This part surrounds the left clear lens of a pair of aviator spectacles and must let an optician change it. The lens is a teardrop, 53.6 × 46.3 mm, on a 130 mm radius, with a tongue 0.74 mm wide round its edge; we want at least 0.25 mm of interlock.

Datum: the front's middle, hinge level. Two clamping blocks, 1.8 mm high above and 1.5 mm below, meet 61.5 mm out and 0.3 mm down. They sit on the part's outer back corner and need a straight seat; their meeting faces must stay clean of filler. A bridge joins the nose side 7 mm out and 2.8 mm up, a brow bar the top, a nose-pad arm the back and an end piece the upper end.

Temple load: 1 N at 130 mm in wear, 2 N in careless removal. Expect sweat and −10 to +50 °C. We need 60,000 left-hand parts a year.

The lens has to go in without force. A closed loop would need to stretch by 2π × 0.4 mm, about 1.5%, to pass a 0.4 mm lip; spring steel gives about 0.5%. The rim is therefore split at the blocks.

It is 301 spring steel wire, 2 mm deep and 1 mm thick, wound on a CNC former. At 1 N its bending stress is at most 130 N·mm / 0.65 mm³ = 200 MPa; the upright wire is also twisted, and at 2 N takes a set. The square groove is 0.8 mm wide and 0.4 mm deep: it gives the tongue 0.03 mm each side and leaves a 0.6 mm floor and 0.6 mm lips.

The outline is a chain of tangent arcs, none tighter than about 13 mm, laid on the lens's sphere. A 3 mm straight at the outer side seats the blocks. The wire ends 0.6 mm apart, too wide to draw in filler, so each seam stops 0.3 mm short of the blocks' meeting plane.

CAD program (FreeCAD, mm):

```python
"""Left rim."""

import math

import FreeCAD as App
import Part
from FreeCAD import Vector

BASE_R, POLE_X = 130, 29  # rim and lens lie on a base 4 sphere, which comes furthest forward before the pupil
RIM_X, RIM_FLAT = 62, 3  # outer side of the rim, and its straight at the clamping blocks
SPLIT_Z, SPLIT_GAP = -0.3, 0.6  # too wide for braze to bridge: the wire, and every seam with it, ends short of the faces where the blocks meet
RIM_DEPTH, RIM_THICK = 2, 1
RIM_WALL = 0.6  # the lens groove is square instead of a vee
RIM_ARCS = [(13, 75), (72, 28), (14, 100), (49, 41)]  # (radius, sweep), over the top and down the nose
RIM_CLOSE = (106, 10)  # sweeps of the two arcs that close the loop
BALL = Vector(POLE_X, BASE_R, 0)


def straight(length, heading):
    """A step in the XZ plane, its heading in degrees from X toward Z."""
    angle = math.radians(heading)
    return Vector(length * math.cos(angle), 0, length * math.sin(angle))


def chord(radius, sweep, heading):
    """The step from start to end of an arc that sets off along the heading and turns left."""
    return straight(2 * radius * math.sin(math.radians(sweep / 2)), heading + sweep / 2)


def run(start, heading, steps):
    """Straights (a length) and arcs (radius, sweep to the left), each tangent to the last, as (start, middle, end)."""
    edges = []
    for step in steps:
        if isinstance(step, tuple):
            radius, sweep = step
            middle = start + chord(radius, sweep / 2, heading)
            end = start + chord(radius, sweep, heading)
            heading += sweep
        else:
            middle = start + straight(step / 2, heading)
            end = start + straight(step, heading)
        edges.append((start, middle, end))
        start = end
    return edges


def rim_arcs():
    """The arcs of the rim's outer face, from the top of its straight round to the bottom."""
    top = run(Vector(0, 0, 0), 90, RIM_ARCS)[-1][-1]
    heading = 90 + sum(sweep for _, sweep in RIM_ARCS)
    a = chord(1, RIM_CLOSE[0], heading)
    b = chord(1, RIM_CLOSE[1], heading + RIM_CLOSE[0])
    rest = Vector(0, 0, -RIM_FLAT) - top
    radii = (rest.cross(b).y / a.cross(b).y, a.cross(rest).y / a.cross(b).y)
    return [*RIM_ARCS, *zip(radii, RIM_CLOSE)]


def domed(flat):
    """A flat path laid on the base sphere, toward its far pole: arcs stay arcs, and tangent to each other."""
    far = BALL + Vector(0, BASE_R, 0)
    rays = [[point - far for point in edge] for edge in flat]
    return [
        Part.Arc(*(far + ray * (2 * BASE_R / ray.Length) ** 2 for ray in arc)).toShape()
        for arc in rays
    ]


def rim_path(gap=0):
    start = Vector(RIM_X, 0, SPLIT_Z + gap / 2)
    return domed(run(start, 90, [(RIM_FLAT - gap) / 2 - SPLIT_Z, *rim_arcs(), (RIM_FLAT - gap) / 2 + SPLIT_Z]))


path = rim_path(SPLIT_GAP)

# x outward, y to the back, z along the wire
point = path[0].valueAt(path[0].FirstParameter)
ahead = path[0].tangentAt(path[0].FirstParameter)
x_dir = (BALL - point).cross(ahead).normalize()
y_dir = ahead.cross(x_dir)

groove = RIM_DEPTH / 2 - RIM_WALL
section = Part.makePolygon([
    point + x_dir * x + y_dir * y
    for x, y in [
        (0, -RIM_DEPTH / 2),
        (0, RIM_DEPTH / 2),
        (-RIM_THICK, RIM_DEPTH / 2),
        (-RIM_THICK, groove),
        (-RIM_WALL, groove),
        (-RIM_WALL, -groove),
        (-RIM_THICK, -groove),
        (-RIM_THICK, -RIM_DEPTH / 2),
        (0, -RIM_DEPTH / 2),
    ]
])
rim = Part.Wire(path).makePipeShell([section], True, False)

result = rim
Part.show(result)
```
